A laser module is raised by hand to focus and lifts out for exchange. This piece guides it on the engraver's head.

Datum: z from the piece's lower end, y across, x toward the head plate, whose face is at x = 6.5. The module's face is at x = -6. It has two upright ribs, 3 mm high and 30 mm over their tips, with 60° undercut flanks. An M4 stud in the module presses toward the plate with up to 250 N at y = 0, and must be stopped at z = 29 and 75.

On the plate, 3 mm spacers for M3 stand at (y, z) = (±7.5, 66.5) and (0, 7.5). Belt ferrules at y = ±19, z = 43.5 reach out to x = 1. A wheel bolt at (0, 23.5) needs a 3 mm hex key with only the module lifted out. It sits in an eccentric and, as the wheel is set, moves on a circle of 0.8 mm radius about (0.8, 23.5). The modules weigh up to 0.375 kg. 4,000 a year.

A constant undercut channel is what extrusion does best, so I saw this from a 6063 profile and machine only holes and a groove. It's 36 mm wide and 80 mm long. The flanks have 0.05 mm of play, and the stud draws the ribs tight against them.

The stud's 250 N lands in the middle of the floor. A spine 24 mm wide and 3.5 mm thick backs it there and meets the spacers at x = 3.5. The wings stay at x = 0 or further out, which clears the belt ferrules by 1 mm.

For the stops I mill a groove 4.4 mm wide and 1.5 mm deep. Its ends catch the 4 mm stud at z = 29 and 75, and 4.4 mm of metal remains beneath it. Backing the stud out by more than 1.5 mm frees the module.

The three M3 screws are countersunk, with their heads 0.6 mm below the floor and clear of the ribs. The key measures 3.46 mm over its corners and follows the bolt round its 0.8 mm circle, so it sweeps 3.46 + 2 × 0.8 = 5.06 mm. Its hole is therefore 5.5 mm, centred at (0.8, 23.5), which still leaves 0.8 mm of floor below the groove. A 4 mm hole at (0, 23.5) would admit the key only while the bolt is within 0.27 mm of that point.

The model, in build123d:

```python
"""Slide."""

import math
from build123d import *

MODULE_Z = 3
CLEAR = {2: 2.4, 3: 3.4, 4: 4.5, 5: 5.5}
SINK = {3: 6.8, 4: 9}  # ISO 10642 heads
FILLET = 0.5
RAIL_H = 20
RAIL_TOP = 93
RAIL_Z = RAIL_TOP - RAIL_H / 2
WHEEL_OFF = 10
BEARING_W = 5
SHIM_T = 1
WHEEL_STACK = BEARING_W + SHIM_T / 2
SPACER_L = 6
PLATE_OFF = WHEEL_STACK + SPACER_L
CARRIAGE_T = 4
CARRIAGE_Z = RAIL_Z + PLATE_OFF
ARM_W = 20
ARM_UNDER = CARRIAGE_Z + CARRIAGE_T
ARM_Z = ARM_UNDER + ARM_W / 2
HEAD_T = 3
HEAD_WHEEL_Z = ARM_W / 2 + WHEEL_OFF
HEAD_BACK = PLATE_OFF + HEAD_T
SLIDE_SCREWS = [(-7.5, 23), (7.5, 23), (0, -36)]
SLIDE_W, SLIDE_T, SLIDE_WEB, SLIDE_L, SLIDE_Z = 36, 5.5, 2.4, 80, 65
SLIDE_SPINE_W, SLIDE_SPINE_T, SLIDE_SPACER = 24, 3.5, 3
SLIDE_SUNK, KEY_HOLE_D = 0.6, 5.5
ECCENTRIC = 0.8  # the lower wheel's bolt moves on a circle of this radius
DOVETAIL_W = 30
DOVETAIL_H = 3
DOVETAIL_ANGLE = 60
DOVETAIL_PLAY = 0.05
STOP_GROOVE_W, STOP_GROOVE_DEEP, FOCUS = 4.4, 1.5, (-2, 44)
MODULE_W = 42
BEAM_X = -48
KNOB_Z = 93
UP = (0, 0, 1)
LEFT = (-1, 0, 0)


def outline(corners):
    """A polygon; a third number on a corner is its radius."""
    points = [c[:2] for c in corners]
    clockwise = sum(a[0] * b[1] - a[1] * b[0] for a, b in zip(points, points[1:] + points[:1])) < 0
    with BuildSketch(mode=Mode.PRIVATE) as shape:
        Polygon(*(points[::-1] if clockwise else points), align=None)
        for x, y, *radius in corners:
            if radius:
                fillet(shape.vertices().sort_by_distance((x, y, 0))[0], radius[0])
    return shape.sketch


def both_sides(half):
    """Corners of the right half, followed by their mirror images."""
    return [*half, *((-x, *rest) for x, *rest in reversed(half))]


def dovetail_y(out):
    """Half the dovetail's width, so far out from the module's face."""
    return DOVETAIL_W / 2 - (DOVETAIL_H - out) / math.tan(math.radians(DOVETAIL_ANGLE))


SLIDE_BACK = HEAD_BACK + SLIDE_SPACER + SLIDE_SPINE_T
SLIDE_GAP = -BEAM_X - MODULE_W / 2 - SLIDE_BACK
GROOVE_ZS = [MODULE_Z + KNOB_Z - SLIDE_Z + end + way * (STOP_GROOVE_W - 4) / 2 for end, way in zip(FOCUS, (1, -1))]
SLIDE_HOLES = [(y, ARM_Z + z - SLIDE_Z) for y, z in SLIDE_SCREWS]
KEY_HOLE_Z = ARM_Z - HEAD_WHEEL_Z - SLIDE_Z


def slide_section():
    """The channel opens toward -x; behind x = 0 a spine bears the stud's thrust."""
    half = [(SLIDE_SPINE_W / 2, SLIDE_SPINE_T, FILLET), (SLIDE_SPINE_W / 2, 0, 1), (SLIDE_W / 2, 0, FILLET), (SLIDE_W / 2, -SLIDE_T, FILLET),
            (dovetail_y(SLIDE_GAP - SLIDE_T) + DOVETAIL_PLAY, -SLIDE_T, 0.3), (dovetail_y(SLIDE_GAP - SLIDE_WEB) + DOVETAIL_PLAY, -SLIDE_WEB, 0.3)]
    return outline([(x, y, r) for y, x, r in both_sides(half)])


with BuildPart() as slide:
    extrude(slide_section(), SLIDE_L, dir=UP)
    with Locations(*(Plane((-SLIDE_WEB, y, z), z_dir=LEFT) for y, z in SLIDE_HOLES)):
        CounterSinkHole(CLEAR[3] / 2, SINK[3] / 2 + SLIDE_SUNK, counter_sink_angle=90)
    with Locations(Plane((0, ECCENTRIC, KEY_HOLE_Z), z_dir=LEFT)):  # for the hexagon key to the lower wheel's bolt, wherever the eccentric sets it
        Hole(KEY_HOLE_D / 2)
    with BuildSketch(Plane.YZ.offset(-SLIDE_WEB)), Locations((0, sum(GROOVE_ZS) / 2)):  # the stud's tip runs here
        SlotCenterToCenter(GROOVE_ZS[1] - GROOVE_ZS[0], STOP_GROOVE_W, rotation=90)
    extrude(amount=STOP_GROOVE_DEEP, mode=Mode.SUBTRACT)

result = slide.part
```
